This is the lower half of a twisting vibratory drive. The bowl side above it has 0.020 kg m² of inertia. The base should swing no more than twice as far, so it needs at least 0.010 kg m².

Positions from the axis:
- Below: three rubber feet with M4 studs 10 mm long, at 60 mm radius and 30, 150 and 270°.
- Above, on the same three radii: spring blocks, each with two M4 screws 46.5 and 57.5 mm out and 20 mm to one side. Left and right drives use opposite sides; one base must serve both.
- Magnet: M4 screws at x = ±31 mm.
- At 90°: an M16 x 1.5 cable gland at 32 mm and an M4 earth screw at 64 mm.
- A sheet cover, 148 mm inside and 150 mm outside, fits over the top, with M3 screws at 80 and 100°, 24 mm above the feet.

Room: 160 mm diameter, 35 mm high. 20 a year.

Inertia chooses the material. A disc that fits the cover, 152 mm across and 29 mm thick, weighs about 4 kg in steel and has ½mr² = 0.0115 kg m². In aluminium it would have only 0.004. So I turn it from a sawn slug of S235 and paint the rim and the underside. All that lies under the cover, and every thread, is masked and only oiled: the earth screw's tag must lie on bare steel, or the base is not safely earthed, and paint would take up the cover's play.

The upper 10 mm is turned down to 147.7 mm, which lets the cover slip on with 0.3 mm of play. The 152 mm rim below stands 1 mm beyond the cover all round.

Spring block threads are tapped on both sides of each radius, twelve in all, so one part serves both hands. Threads from above and below are blind. With their drill points they go 13.1 and 13.6 mm deep, leaving 2.3 mm between the two levels, so holes from the two faces cannot meet. Only the gland's hole runs right through.

The model, in FreeCAD:

```python
"""Feeder base."""

import itertools
import math
import FreeCAD as App
import Part
from FreeCAD import Vector

PITCH = {2.5: 0.45, 3: 0.5, 4: 0.7, 5: 0.8, 6: 1, 8: 1.25, 10: 1.5, 14: 2, 16: 2}
DRIVE_D = 150
DRIVE_BASE_D = 152
DRIVE_RIM = 19
DRIVE_BASE_T = 29
MOUNT_R = 60
MOUNT_ANGLES = (30, 150, 270)
LEAF_ANGLES = (30, 150, 270)
LEAF_R = 52
CLEAT_SCREW = 20
CLEAT_HOLES = 5.5
MAGNET_HOLES = 31
COVER_SCREWS = (80, 100)
COVER_SCREW_Z = 24
CORD_AT = (0, 32)
GLAND = 16
COVER_T = 1
COVER_SEAT, FEEDER_EARTH_Y = DRIVE_D - 2 * COVER_T - 0.3, 64
UP = Vector(0, 0, 1)
DOWN = Vector(0, 0, -1)


def both(offset, middle=0):
    return (middle - offset, middle + offset)


def grid(*axes):
    """Every combination of the given x, y and z values."""
    return [Vector(*p) for p in itertools.product(*(a if isinstance(a, (tuple, list)) else [a] for a in axes))]


def ring(radius, angles, z):
    return [Vector(radius * math.cos(math.radians(a)), radius * math.sin(math.radians(a)), z) for a in angles]


def turned(profile):
    """A body of revolution about z through (diameter, z) points."""
    points = [Vector(d / 2, 0, z) for d, z in profile]
    section = Part.Face(Part.makePolygon(points + points[:1]))
    return section.revolve(Vector(0, 0, 0), UP, 360)


def drilled(shape, d, depth, points, way=UP):
    """Holes into the face that looks along way."""
    return shape.cut([Part.makeCylinder(d / 2, depth, p, way * -1) for p in points])


def tapped(shape, size, depth, points, way=UP, blind=False):
    """Threads at their major diameter; a blind one is drilled three pitches deeper."""
    shape = drilled(shape, size, depth, points, way)
    if blind:
        shape = drilled(shape, size - PITCH[size], depth + 3 * PITCH[size], points, way)
    return shape


def solid_of(profile):
    return [(0, profile[0][1]), *profile, (0, profile[-1][1])]


BASE_PROFILE = [(DRIVE_BASE_D - 2, 0), (DRIVE_BASE_D, 1), (DRIVE_BASE_D, DRIVE_RIM - 0.3), (DRIVE_BASE_D - 0.6, DRIVE_RIM),
                (COVER_SEAT, DRIVE_RIM), (COVER_SEAT, DRIVE_BASE_T - 1), (COVER_SEAT - 2, DRIVE_BASE_T)]


def cleat_holes(z):
    """Both hands of the drive are tapped in every plate."""
    return [App.Rotation(UP, a).multVec(p) for a in LEAF_ANGLES for p in grid(both(CLEAT_HOLES, LEAF_R), both(CLEAT_SCREW), z)]


base = turned(solid_of(BASE_PROFILE))
base = tapped(base, 4, 11, cleat_holes(DRIVE_BASE_T) + grid(both(MAGNET_HOLES), 0, DRIVE_BASE_T) + [Vector(0, FEEDER_EARTH_Y, DRIVE_BASE_T)], blind=True)
base = tapped(base, 4, 11.5, ring(MOUNT_R, MOUNT_ANGLES, 0), DOWN, blind=True)
base = tapped(base, GLAND, 10, [Vector(*CORD_AT, DRIVE_BASE_T)])  # M16 x 1.5
base = drilled(base, GLAND - 1.5, DRIVE_BASE_T, [Vector(*CORD_AT, DRIVE_BASE_T)])
for p in ring(COVER_SEAT / 2, COVER_SCREWS, COVER_SCREW_Z):
    base = tapped(base, 3, 6, [p], Vector(p.x, p.y, 0), blind=True)

result = base
Part.show(result)
```
